This part joins a rubber suction cup to a robot's vacuum port and houses the filter. Heights count from the cup's top face, up positive.

Above is a G1/8 port (ISO 228-1): 7.5 mm of thread, 16 mm spot face, entry chamfer up to 11.5 mm. It is tightened to 3 N m by open-ended spanner, with thread sealant.

Below, the cup is 14.4 mm across. Its throat is 9.6 mm from -2.9 to -3.3, then opens to a 10.6 mm socket at -3.4. Round that, 1.05 mm of rubber lies inside a stiff 12.6 mm hoop, from -2 to -4. The cup goes on by hand and must hold 32 N. Domed workpieces, radius 13 mm, reach -4.1 on the centre line.

The filter is a 6.5 x 0.3 mm disc under a press-in bush, 7.015 mm in diameter and 3.7 mm long, whose 7.5 x 0.25 mm flange ends flush. Over its last 1 mm the bush tapers to 6.48 mm at the foot. Limit 4 g; 50,000 a year.

At about 1.05 cm³, brass would weigh 8.9 g, so I turn it from aluminium 6061-T6 (2.8 g), mill the flats and anodise it.

The cup snaps over a 10 mm spigot with an 11 mm button, whose back lies at -3.4. The button squeezes the rubber from 1.05 to 0.8 mm against the hoop, which seals it. A 0.45 mm nose radius helps it in. The spigot's end, at -4.1, is dished to 9.5 mm to clear domes.

The 15 mm body fits the spot face and has flats 12.8 mm apart. An open recess, 11.5 mm across and 0.8 mm deep, takes surplus sealant; the rim outside it seats on the port.

The stud is 6.8 mm long. Its 7 mm H7 seat ends in a 6.8 mm nest for the disc, with the floor 4 mm deep, the bush plus the disc. The 0.4 mm counterbore is deeper than the flange, so the bush bears on the disc. Over the seat, 0.75 mm of wall remains at the thread root: 3 N m pulls about 1,550 N, at most 85 MPa there.

The part in CadQuery (millimetres):

```python
"""Fitting. Body with spanner flats; threaded stud with the filter's seat above, buttoned spigot below."""

import math
import cadquery as cq

BODY_D = 15
BODY_H = 5
BODY_CHAMFER = 1
ACROSS_FLATS = 12.8  # for a 13 mm spanner
STUD_H = 6.8
FITTING_H = BODY_H + STUD_H
RELIEF_D = 8.3
RELIEF_H = 1.7
RECESS_D = 11.5
RECESS_DEPTH = 0.8
RECESS_R = 0.15
SPIGOT_D = 10
SPIGOT_H = 4.1  # sets the button low in the hoop, so that the cup's throat cannot roll off it
BUTTON_D = 11  # squeezes the rubber by 24% against the hoop, which is the seal
BUTTON_H = 0.7
NOSE_R = 0.45  # lead-in that lets the rubber slide instead of rolling ahead
BARB_R = 0.2
DISH_D = 9.5  # keeps the inlet clear of a domed part's crown
DISH_ANGLE = 120
BORE_D = 5.5
THREAD_D = 9.728
PITCH = 25.4 / 28
FLANK_ANGLE = 55
CREST_D = 9.6
ROOT_D = 8.5
ROOT_FLAT = 0.15
TIP_CHAMFER = 0.6
THREAD_START = 0.2  # the groove crosses +X this far beyond the stud's end
SLEEVE_H = 3.7
SEAT_D = 7  # reamed H7
COUNTERBORE_D = 7.6
COUNTERBORE_DEPTH = 0.4  # the flange stays clear of the lead-in below, so that the foot bears on the mesh
NEST_D = 6.8  # the drilled end of the seat, which centres the mesh
NEST_H = 0.5
MESH_T = 0.3
SEAT_DEPTH = SLEEVE_H + MESH_T


def corner(point):
    """Selects the corner of a half section that lies at this (radius, height)."""
    return cq.selectors.NearestToPointSelector((*point, 0))


def thread_groove(turns):
    """The thread's groove, rising from +X at z = 0."""
    root, major = ROOT_D / 2, THREAD_D / 2
    spread = ROOT_FLAT / 2 + (major - root) * math.tan(math.radians(FLANK_ANGLE / 2))
    helix = cq.Workplane(obj=cq.Wire.makeHelix(PITCH, turns * PITCH, root))
    return (
        cq.Workplane("XZ")
        .polyline([(root, -ROOT_FLAT / 2), (major, -spread), (major, spread), (root, ROOT_FLAT / 2)])
        .close()
        .sweep(helix, isFrenet=True)
    )


body, crest, relief, bore = BODY_D / 2, CREST_D / 2, RELIEF_D / 2, BORE_D / 2
button, spigot, dish = BUTTON_D / 2, SPIGOT_D / 2, DISH_D / 2
seat, nest, counterbore = SEAT_D / 2, NEST_D / 2, COUNTERBORE_D / 2
thread_z, flange_z, seat_z = BODY_H + RELIEF_H, FITTING_H - COUNTERBORE_DEPTH, FITTING_H - SEAT_DEPTH
inlet_z = (dish - bore) / math.tan(math.radians(DISH_ANGLE / 2)) - SPIGOT_H
nose, barb = (button, -SPIGOT_H), (button, BUTTON_H - SPIGOT_H)
shoulder, tip = (body, BODY_H), (crest, FITTING_H)
turns = math.ceil((FITTING_H + THREAD_START - thread_z) / PITCH) + 1

half = (
    cq.Sketch()
    .polygon([
        (bore, inlet_z), (dish, -SPIGOT_H), nose, barb, (spigot, BUTTON_H - SPIGOT_H), (spigot, 0), (body, 0), shoulder,
        (relief, BODY_H), (relief, thread_z), (crest, thread_z + crest - relief), tip,
        (counterbore, FITTING_H), (counterbore, flange_z), (seat, flange_z - counterbore + seat),
        (seat, seat_z + NEST_H), (nest, seat_z + NEST_H), (nest, seat_z), (bore, seat_z), (bore, inlet_z),
    ])
    .vertices(corner(shoulder)).chamfer(BODY_CHAMFER).reset()
    .vertices(corner(tip)).chamfer(TIP_CHAMFER).reset()
    .vertices(corner(nose)).fillet(NOSE_R).reset()
    .vertices(corner(barb)).fillet(BARB_R).reset()
)
fitting = cq.Workplane("XZ").placeSketch(half).revolve(360, (0, 0, 0), (0, 1, 0))

# Open recess in the shoulder: the relief runs straight down to its floor, and the rim outside it seats on the port's face
recess = (
    cq.Workplane("XY", origin=(0, 0, BODY_H))
    .circle(RECESS_D / 2)
    .circle(relief)
    .extrude(-RECESS_DEPTH)
    .edges("<Z")
    .fillet(RECESS_R)
)
fitting = fitting.cut(recess)

# Spanner flats
flat_y = (ACROSS_FLATS + BODY_D) / 2
flats = cq.Workplane("XY").pushPoints([(0, -flat_y), (0, flat_y)]).rect(BODY_D, BODY_D).extrude(BODY_H)
fitting = fitting.cut(flats)

# G1/8 thread, right-handed
groove = thread_groove(turns).translate((0, 0, FITTING_H + THREAD_START - (turns - 1) * PITCH))
result = fitting.cut(groove)
```
